This left half of a toy robot's body holds its inner frame and bears leg, arm, wing, tail and neck; 50,000 a year. From the hip axis on the mid-plane (x forward, y up, z outward, mm): frame tabs 10 x 1.8 at (±10, -20) reach z 38.7; the leg's 14 mm boss ends at (0, 0, 38.5), and its 8.55 mm wide slot, at z 46.5 to 48.5 round (-24, 14), needs a stop for 88 N that also takes a 4 mm stud; an 8 mm arm peg ends at (83, -14, 26.4), and the arm's curved stop lug, 3 mm wide at radius 8.5 round it, ends at z 37.5 and needs 70° of swing; a wing tab 14 x 3 enters at (68, 18, 43), reaches 14 mm in and has two sprung hooks that catch behind a socket 8 mm deep. Balls of radius 28.5 and 31 turn 20° each way on upright 6 mm trunnions at (-80, 34) and (88, 26), the neck's lower one stepping down to 4 mm at y -22.8, a 12 mm switch sits at (-64, -34), an 84 x 59 cover closes the belly below y -50, and the right half offers 6 mm screw posts at (-59, 57), (-74, -10), (-49, -47), (51, -49), (75, -35), (50, 53) and (72, 51), the first and last 2 mm proud.

Everything enters along z or lies on the mid-plane, so a half shell parted there lets every socket and bearing come straight out of the tool. It is injection moulded in ABS, tough enough for a toy that falls over. The wall is about 2.4 mm under the sunk panels; the ridges of the back stand above them.

Seven wells take the screw heads. Behind the two proud posts the seats are recessed 2 mm, so these posts also line up the halves beside the tail and neck bearings.

The leg's stop is a drafted peg, a little over 8 mm thick in the slot, with a bore for the stud. At 88 N some 4 mm from its root it sees under 10 MPa. Cross ribs bear the lower trunnions, and two more ribs stop tail and neck at the end of their swing. The openings lean by 3°, so that core and cavity shut off without rubbing.

The part in CadQuery (millimetres):

```python
"""Torso left. The origin lies on the floor, 178 below the hip axis. The half is drawn with z outward and mirrored at the end, so the finished part's outside points to -z."""

import math
import cadquery as cq

HIP_Z = 178
TAIL_X = -80
TAIL_Z = 212
NECK_X = 88
NECK_Z = 204
SHOULDER = (83, 164)
ARM_SWING = (-20, 50)
WALL = 2.4
PLAY = 0.2
TIGHT = 0.05
SHUT_OFF = 3  # lean of the edges of openings
SKIRT = 1  # a lofted body runs so far past its parting
BIG = dict(d=2.9, pilot=2.3, clear=3.2, well=6.2, post=6.0, boss=9.0, floor=2.5)  # tapping screw 2.9


def tan(angle):
    return math.tan(math.radians(angle))


def polar(radius, angle, centre=(0, 0)):
    return centre[0] + radius * math.cos(math.radians(angle)), centre[1] + radius * math.sin(math.radians(angle))


def group(*solids):
    """Several solids on one stack, to be joined or cut together."""
    return cq.Workplane("XY").newObject(solids)


def rod(d, start, end, draft=0.0):
    """Round, d across at its start, narrowing toward its end by the draft."""
    start = cq.Vector(*start)
    way = cq.Vector(*end) - start
    if draft:
        return cq.Solid.makeCone(d / 2, d / 2 - way.Length * tan(draft), way.Length, start, way)
    return cq.Solid.makeCylinder(d / 2, way.Length, start, way)


def peg(d, at, z0, z1, draft=0.6):
    return rod(d, (*at, z0), (*at, z1), draft)


def ball(radius, at):
    return cq.Solid.makeSphere(radius, cq.Vector(*at), cq.Vector(0, 0, 1), -90, 90, 360)


def rect(x0, x1, y0, y1, radius=0):
    return [(x0, y0, radius), (x1, y0, radius), (x1, y1, radius), (x0, y1, radius)]


def lead_in(d, at, z, way, size=0.3):
    """The chamfer at the mouth of a hole of d that runs from z up (1) or down (-1)."""
    return peg(d + 2 * size + 0.2, at, z - 0.1 * way, z + (size + 0.1) * way, 45)


def outline(points, z=0.0, inset=0.0):
    """A closed wire through corners (x, y) or (x, y, radius)."""
    spots = [cq.Vector(p[0], p[1], z) for p in points]
    hand = math.copysign(1, sum(a.x * b.y - b.x * a.y for a, b in zip(spots, spots[1:] + spots[:1])))
    corners = []
    for k, spot in enumerate(spots):
        a, b = (spot - spots[k - 1]).normalized(), (spots[(k + 1) % len(spots)] - spot).normalized()
        spot = spot + cq.Vector(-a.y - b.y, a.x + b.x, 0) * (hand * inset / (1 + a.dot(b)))
        radius = points[k][2] if len(points[k]) > 2 else 0
        radius = radius and max(radius - inset * hand * math.copysign(1, a.cross(b).z), 0.1)
        half = math.acos(a.dot(b)) / 2
        corners.append((spot - a * (radius * math.tan(half)), spot + (b - a).normalized() * (radius * (1 / math.cos(half) - 1)), spot + b * (radius * math.tan(half)), radius))
    edges = []
    for this, following in zip(corners, corners[1:] + corners[:1]):
        if this[3]:
            edges.append(cq.Edge.makeThreePointArc(*this[:3]))
        edges.append(cq.Edge.makeLine(this[2], following[0]))
    return cq.Wire.assembleEdges(edges)


def prism(points, z0, z1, draft, at=cq.Location()):
    """The outline at z0, carried to z1 and narrowing by the draft."""
    return cq.Solid.makeLoft([outline(points, z0), outline(points, z1, abs(z1 - z0) * tan(draft))], True).moved(at)


def arc_slot(radius, first, last, width, z0, z1, centre=(0, 0)):
    ends = [peg(width, polar(radius, angle, centre), z0, z1, 0) for angle in (first, last)]
    return (
        cq.Workplane("XZ")
        .moveTo(radius, (z0 + z1) / 2)
        .rect(width - 0.04, z1 - z0)
        .revolve(last - first, (0, 0, 0), (0, 1, 0))
        .rotate((0, 0, 0), (0, 0, 1), first)
        .translate((*centre, 0))
        .union(group(*ends))
    )


def arch(x, y0, y1, top, n0, n1, base, apex, slope):
    """The section across X at x: y0 to y1 wide at its base, highest at the share apex of its width; n0, n1."""
    y, high, fine = y0 + (y1 - y0) * apex, top - base, []
    for k in range(401):
        cos, power = math.cos(k * math.pi / 400), n1 if k < 200 else n0
        rise = math.sin(k * math.pi / 400) ** (2 / power) if 0 < k < 400 else 0
        half = y1 - y if k < 200 else y - y0
        fine.append((x, y + (half - min(slope * high, 0.6 * half) * rise) * math.copysign(abs(cos) ** (2 / power), cos), base + high * rise))
    run = [0]
    for a, b in zip(fine, fine[1:]):
        run.append(run[-1] + math.dist(a, b))
    points = [cq.Vector(*fine[0])]
    for k in range(1, 14):
        s = run[-1] * k / 14
        i = sum(r <= s for r in run) - 1
        a, b = cq.Vector(*fine[i]), cq.Vector(*fine[i + 1])
        points.append(a + (b - a) * ((s - run[i]) / (run[i + 1] - run[i])))
    points.append(cq.Vector(*fine[-1]))
    flat = min(high / (run[-1] / 14), 1)
    ways = [cq.Vector(0, -slope - (1 - flat), way * flat).normalized() * (run[-1] / 14) for way in (1, -1)]
    curve = cq.Edge.makeSpline(points, tangents=ways, parameters=[float(k) for k in range(15)], scale=False)
    return cq.Wire.assembleEdges([curve, cq.Edge.makeLine(points[-1], points[0])])


def even(rows):
    """Rows at even steps, on curves that pass through the given ones and never overshoot them."""
    steps = [math.hypot(b[0] - a[0], max(abs(v - u) for u, v in zip(a[1:4], b[1:4]))) for a, b in zip(rows, rows[1:])]
    rates = [[(v - u) / h for u, v in zip(a, b)] for a, b, h in zip(rows, rows[1:], steps)]
    slopes = [rates[0], *([2 * p * q / (p + q) if p * q > 0 else 0 for p, q in zip(a, b)] for a, b in zip(rates, rates[1:])), rates[-1]]
    out, count = [], min(2 * len(rows) - 2, 24)
    for i in range(count):
        s, k = i * sum(steps) / (count - 1), 0
        while k < len(steps) - 1 and s > steps[k]:
            s, k = s - steps[k], k + 1
        t, h = s / steps[k], steps[k]
        out.append(tuple((1 + 2 * t) * (1 - t) ** 2 * a + t * (1 - t) ** 2 * h * p + t * t * (3 - 2 * t) * b + t * t * (t - 1) * h * q for a, b, p, q in zip(rows[k], rows[k + 1], slopes[k], slopes[k + 1])))
    return out


def neighbours(rows):
    return [(rows[max(k - 1, 0)], rows[min(k + 1, len(rows) - 1)]) for k in range(len(rows))]


def body(rows, wall=0.0, apex=0.5):
    """A smooth half body along X through rows (x, y0, y1, top, n0, n1); with wall, the room inside it."""
    rows = [(*r, -SKIRT - 0.5 * bool(wall)) for r in rows]
    if wall:
        rows = [(r[0], *(r[i] + sign * wall * math.hypot(1, (b[i] - a[i]) / (b[0] - a[0])) for i, sign in ((1, 1), (2, -1), (3, -1))), *r[4:]) for r, (a, b) in zip(rows, neighbours(rows))]
        rows[0] = (rows[0][0] - 0.5, *rows[0][1:])
        rows[-1] = (rows[-1][0] + 0.5, *rows[-1][1:])
    rows = even(rows)
    steep = [min(math.hypot(1, max(abs(b[1] - a[1]), abs(b[2] - a[2])) / (b[0] - a[0])), 4) for a, b in neighbours(rows)]
    return cq.Solid.makeLoft([arch(*r, apex, tan(1.5) * s) for r, s in zip(rows, steep)])


def raised(rows, y1=0, top=0):
    """The same rows, grown at their edges."""
    return [(r[0], r[1], r[2] + y1, r[3] + top, *r[4:]) for r in rows]


def well(at, screw, seat=0, reach=50):
    """Recess for a screw head."""
    return peg(screw["well"], at, seat + screw["floor"], reach, -0.6)


def boss(at, d, seat=0, reach=50):
    return peg(d, at, seat, reach, -0.6)


def clearance(at, screw, seat=0):
    return peg(screw["clear"], at, seat - 0.5, seat + screw["floor"], 0)


def socket(at, size, z0, reach=50, wall=1.5):
    """A pocket for a tab of that size: its block, and its slot."""
    place, (w, h) = cq.Location(cq.Vector(*at, 0)), (v / 2 + PLAY / 2 for v in size)
    return prism(rect(-w - wall, w + wall, -h - wall, h + wall), z0, reach, -0.6, place), lambda z1: prism(rect(-w - 0.06, w + 0.06, -h - 0.06, h + 0.06), z0 - 0.1, z1, 0.6, place)


TORSO = [(-89, 181, 241, 29, 2, 2), (-78, 153, 242, 34, 2.2, 2.1), (-62, 129, 246, 39, 2.6, 2.2), (-40, 116, 249, 43, 3.5, 2.2), (-5, 112, 254, 44.5, 3.6, 2.2),
         (25, 112, 250, 44.5, 3.6, 2.2), (55, 118, 240, 43, 3.2, 2.2), (78, 131, 237, 39, 2.8, 2.2), (90, 147, 237, 36, 2.4, 2.1), (97, 164, 237, 32, 2.1, 2.1)]
TORSO_APEX, RIDGE = 0.55, 4
TORSO_ENDS = (-86.7, 94.7)
BACK_PANELS = [((-44, 228), (-8, 232), (-8, 265), (-68, 265), (-63, 244)), ((-4, 232), (20, 228), (24, 265), (-3, 265)), ((24, 227), (44, 219), (52, 265), (29, 265)),
               ((48, 218), (78, 214), (83, 232), (83, 265), (57, 265))]  # sunk between the ridges of the back
FLANK_BAND = [((-84, 181), (-81, 164), (-54, 169), (-30, 168), (-30, 173), (-56, 176)), ((30, 165), (30, 152), (55, 146), (69, 139), (73, 152), (55, 161))]  # sunk, behind and before the thigh
TORSO_SCREWS = [(-59, 235), (-74, 168), (-49, 131), (51, 129), (75, 143), (50, 231), (72, 229)]
TAIL_BALL, COLLAR_BALL = 28.5, 31
TRUNNION, TRUNNION_TIP, FOOTSTEP = 6, 34.5, (48.8, 4, 3.2)  # the neck's lower trunnion ends in a step: its depth, diameter, length
TAIL_TRUNNION_TIP = 32  # above and below the tail root
HIP_BOSS, HIP_PEG, HIP_PEG_D, HIP_PEG_TIP = 14, (-24, 14), 8, 51
HIP_STUD = (4, 19)  # holds a spring: diameter, length
STUD_HEAD = HIP_PEG_TIP + 10  # under the head of the hip stud
TORSO_PILOTS, PILOT_RISE = [(-59, 235), (72, 229)], 2  # beside the bearings of tail and neck, two posts of the right half rise into bosses of this one
SWING_STOPS = [(TAIL_X + 7.4, TAIL_X + 10.4, TAIL_Z, 24), (NECK_X - 18.4, NECK_X - 15.4, NECK_Z, 26)]  # ribs that the rims of tail root and collar meet: from x, to x, height, tip
SHOULDER_SEAT, SHOULDER_PEG, SHOULDER_IN, ARM_STOP = 39.7, 8, 28, (8.5, 250, 290, 3)  # the stop is a curved lug: radius, first and last angle, width
WING_ROOT, WING_TAB = (68, 43, 196), (14, 3, 9)
COVER_X, COVER_Y, COVER_Z = 42, 29.5, 128
FRAME_TABS, FRAME_ROOF = (-10, 10), 157
POWER_AT, POWER_WAY, POWER_BODY, POWER_CAP = (-64, 144), 212, (12, 8), 8  # the switch on the rear of the belly

power_place = cq.Location(cq.Plane((*POWER_AT, 0), (*polar(1, POWER_WAY), 0), (0, 0, 1)))
hip_peg_at = (HIP_PEG[0], HIP_Z + HIP_PEG[1])
screw_seats = [(at, PILOT_RISE * (at in TORSO_PILOTS)) for at in TORSO_SCREWS]

# The outside
(x, out, y), (radius, first, last, d) = WING_ROOT, ARM_STOP
half_w, half_h = WING_TAB[0] / 2 + 0.15, WING_TAB[1] / 2 + 0.02

panels = (
    cq.Workplane("XY")
    .union(group(
        *[prism([(*corner, 2) for corner in panel], -3, 48, -2) for panel in BACK_PANELS],
        *[prism([(*corner, 1.5) for corner in panel], 14, 48, -2) for panel in FLANK_BAND],
    ))
    .cut(body(TORSO, apex=TORSO_APEX))
)

skin = (
    cq.Workplane(obj=body(raised(TORSO, RIDGE, 0.5), apex=TORSO_APEX - 0.015))
    .cut(panels)
    .union(ball(TAIL_BALL + 3, (TAIL_X, TAIL_Z, 0)))
    .union(peg(24.4, SHOULDER, -1, SHOULDER_SEAT, 1.2))
    .cut(group(peg(34, SHOULDER, SHOULDER_SEAT, 50, -30), peg(SHOULDER_PEG + PLAY, SHOULDER, SHOULDER_SEAT, SHOULDER_IN)))
    .cut(arc_slot(radius, first + ARM_SWING[0], last + ARM_SWING[1], d + 0.2, SHOULDER_SEAT - 2.5, SHOULDER_SEAT, SHOULDER))
    .union(prism(rect(x - 17, x + 15, y - 7, y + 9, 7.5), 35, out - 0.7, 15))  # seat of the wing
    .cut(prism(rect(x - half_w, x + half_w, y - half_h, y + half_h), out + 1, out - 10, 0.6))
    .union(peg(HIP_PEG_D + 0.4, hip_peg_at, 40, HIP_PEG_TIP))  # stops the leg
    .cut(peg(HIP_STUD[0] - TIGHT, hip_peg_at, HIP_PEG_TIP, STUD_HEAD - HIP_STUD[1], 0))
    .cut(group(*[well(at, BIG, seat) for at, seat in screw_seats]))
)

# The room inside and beyond the parting
rear, front = TORSO_ENDS
sockets = [socket((x, FRAME_ROOF + 1), (10, 1.8), 35) for x in FRAME_TABS]
wing, (tab_w, tab_h, tab_in) = WING_ROOT[::2], WING_TAB
step, step_d, step_l = FOOTSTEP
size, deep = POWER_BODY

power_block = (
    cq.Workplane(obj=prism(rect(-deep - 1.8, 20, -size / 2 - 1.8, size / 2 + 1.8), -0.5, 40, -0.6, power_place))
    .cut(prism(rect(-deep + 0.6, 21, 1 - size / 2, size / 2 - 1), -1, 41, 0.6, power_place))
)

room = (
    cq.Workplane(obj=body(TORSO, WALL, apex=TORSO_APEX))
    .union(group(
        ball(TAIL_BALL + 0.6, (TAIL_X, TAIL_Z, 0)),
        ball(COLLAR_BALL + 0.6, (NECK_X, NECK_Z, 0)),
        peg(20, SHOULDER, -1, SHOULDER_SEAT - 4.2, 1.2),
    ))
    .cut(group(*[boss(at, BIG["boss"], -0.5) for at in TORSO_SCREWS]))
    .cut(group(*[block for block, _ in sockets]))  # carry the frame
    .cut(group(boss((0, HIP_Z), HIP_BOSS + 5, 39), boss(hip_peg_at, HIP_PEG_D + 4, 39.6)))
    .cut(boss(SHOULDER, SHOULDER_PEG + 4, SHOULDER_IN))
    .cut(socket(wing, (tab_w, tab_h), WING_ROOT[1] - tab_in + 1)[0])
    .cut(prism(rect(NECK_X - 6, NECK_X + 12, NECK_Z - step - 2.6, NECK_Z - step - PLAY), -0.5, 40, -0.6))  # bears the neck
    .cut(prism(rect(rear - 3, TAIL_X + 7, TAIL_Z - TAIL_TRUNNION_TIP, TAIL_Z - TAIL_BALL - PLAY - 0.1), -0.5, 40, -0.6))  # bears the tail
    .union(rod(TRUNNION + 2 * PLAY, (TAIL_X, TAIL_Z - TAIL_TRUNNION_TIP - 1, 0), (TAIL_X, TAIL_Z + TAIL_TRUNNION_TIP + 0.3, 0)))
    .cut(power_block)
    .union(prism(rect(-deep - 0.2, 0.2, -size / 2 - 0.2, size / 2 + 0.2), -1, size / 2 + 0.1, 0.6, power_place))
    .union(prism(rect(-deep - 3, -deep + 2, -4.5, 4.5), -1, 4.5, 0.6, power_place))
    .union(rod(POWER_CAP + 0.6, (0, 0, 0), (14, 0, 0)).moved(power_place))
    .union(group(*[slot(depth) for (_, slot), depth in zip(sockets, (39, 39.6))]))  # the front one has room for the frame's gate
    .union(group(*[
        rod(d + 2 * PLAY, (NECK_X, NECK_Z - low, 0), (NECK_X, NECK_Z + TRUNNION_TIP + 0.3, 0))
        for d, low in ((TRUNNION, step + PLAY), (step_d, step + step_l + 0.4))
    ]))
    .union(group(peg(HIP_BOSS + 2 * PLAY + 0.2, (0, HIP_Z), 38, 46), lead_in(HIP_BOSS + 2 * PLAY + 0.2, (0, HIP_Z), 39, 1, 0.5)))
    .cut(group(*[prism(rect(x0, x1, z - 3, z + 3), tip, 44, -0.6) for x0, x1, z, tip in SWING_STOPS]))
    .union(prism(rect(-COVER_X - 0.4, COVER_X + 0.4, 100, COVER_Z + 2), -1, COVER_Y + 0.4, SHUT_OFF))  # opening for the cells
    .union(group(prism(rect(rear - 40, rear, 160, 260), -1, 40, SHUT_OFF), prism(rect(front, front + 40, 140, 260), -1, 40, SHUT_OFF)))
    .union(cq.Workplane("XY").box(800, 800, 100).translate((0, 0, -50)))
    .union(group(*[clearance(at, BIG, seat) for at, seat in screw_seats]))
    .union(group(*[peg(BIG["post"] + 0.16, at, -0.5, PILOT_RISE) for at in TORSO_PILOTS]))
)

result = skin.cut(room).mirror("XY")
```
